On a printer's sloping output tray, sheets slide down and must be halted in a neat stack. The piece that halts them stands upright in two sockets and is lifted out by hand when longer paper is used. The sockets are centred 45 mm each side of the paper's middle, are 12 mm deep at their downhill edge and 16 mm at their uphill edge, and measure 60.6 x 3.4 mm at their floors, a little more at the mouth. The tray is 304 mm wide and slopes at 39 to 44 degrees under the stack. The heaviest stack, 400 sheets of A3, is 42 mm thick and pushes down the slope with up to 26 N if friction is ignored. The thickest, 500 sheets of A4, is 52 mm thick and lies on the 39-degree part. A hold-down strip 32 mm wide hangs over the paper's middle, and crosses the upper stop 86 mm above its foot. Two stops are used in each printer: the upper halts A4 and is the one lifted out, the lower halts A3. That makes 24,000 a year.

Square to the slope the A3 stack is 42 mm thick, so on the steeper part its upright face is about 59 mm high. The A4 stack is 52 mm thick, and its upright face is about 67 mm high. I make the plate 96 mm high, which also catches sheets arriving on a full stack, and 184 mm wide at the foot, enough to keep a sheet from turning.

It is a flat ABS moulding, 3 mm thick, with two tabs 60 mm wide and 18 mm long. They drop into the sockets with 0.4 mm of play in thickness and lift out without a catch. Standing on the sockets' floors, they hold the plate's foot 2 mm off the tray on the paper's side, clear of the tray's 1.5 mm ribs. The push of 26 N runs down the slope, so without friction the upright plate takes 26/cos 44° = 36 N. It acts about 34 mm above the sockets' downhill edge. On the two tabs' section that is 1224/180 = 6.8 MPa, which ABS bears easily.

Six upright ribs, 2.5 mm high, stiffen the outer side, so the face toward the paper stays smooth. The top has a notch 50 mm wide and 52 mm deep, which lets the hold-down strip through, and its corners are rounded. Everything draws in one direction, without slides.

The model, in CadQuery:

```python
"""Paper stop. Stands in two sockets of the output tray; of a printer's two stops, the upper is lifted out for A3.

Drawn flat: x runs across from the paper's middle, y up from the plate's foot, z outward from the paper's side.
"""

import cadquery as cq

STOP = (184, 96, 3)
STOP_NOTCH = (50, 52)
STOP_TAB = (45, 60, 18)

# Upright, not leaning, so that the sockets draw from the tray's mould
(w, h, t), (gap, deep) = STOP, STOP_NOTCH
half = [(w / 2, 0, 0), (w / 2 - 3, h, 12), (gap / 2 + 3, h, 10), (gap / 2, h - deep, 8)]

p = (
    cq.Workplane("XY")
    .polyline([(u, v) for u, v, r in half] + [(-u, v) for u, v, r in half[::-1]])
    .close()
    .extrude(t)
)
for u, v, r in half[1:]:
    for s in (-1, 1):
        p = p.edges(cq.selectors.NearestToPointSelector((s * u, v, t / 2))).fillet(r)

tabs = (
    cq.Workplane("XY")
    .pushPoints([(s * STOP_TAB[0], -STOP_TAB[2] / 2) for s in (-1, 1)])
    .rect(STOP_TAB[1], STOP_TAB[2])
    .extrude(t)
)
p = p.union(tabs)

for u, top in ((-76, h - 4), (0, h - deep - 2), (76, h - 4)):
    ribs = (
        cq.Workplane("XY", origin=(0, 0, t))
        .pushPoints([(u + s * 4, top / 2) for s in (-1, 1)])
        .rect(1.5, top)
        .extrude(2.5)
    )
    p = p.union(ribs)

result = p
```
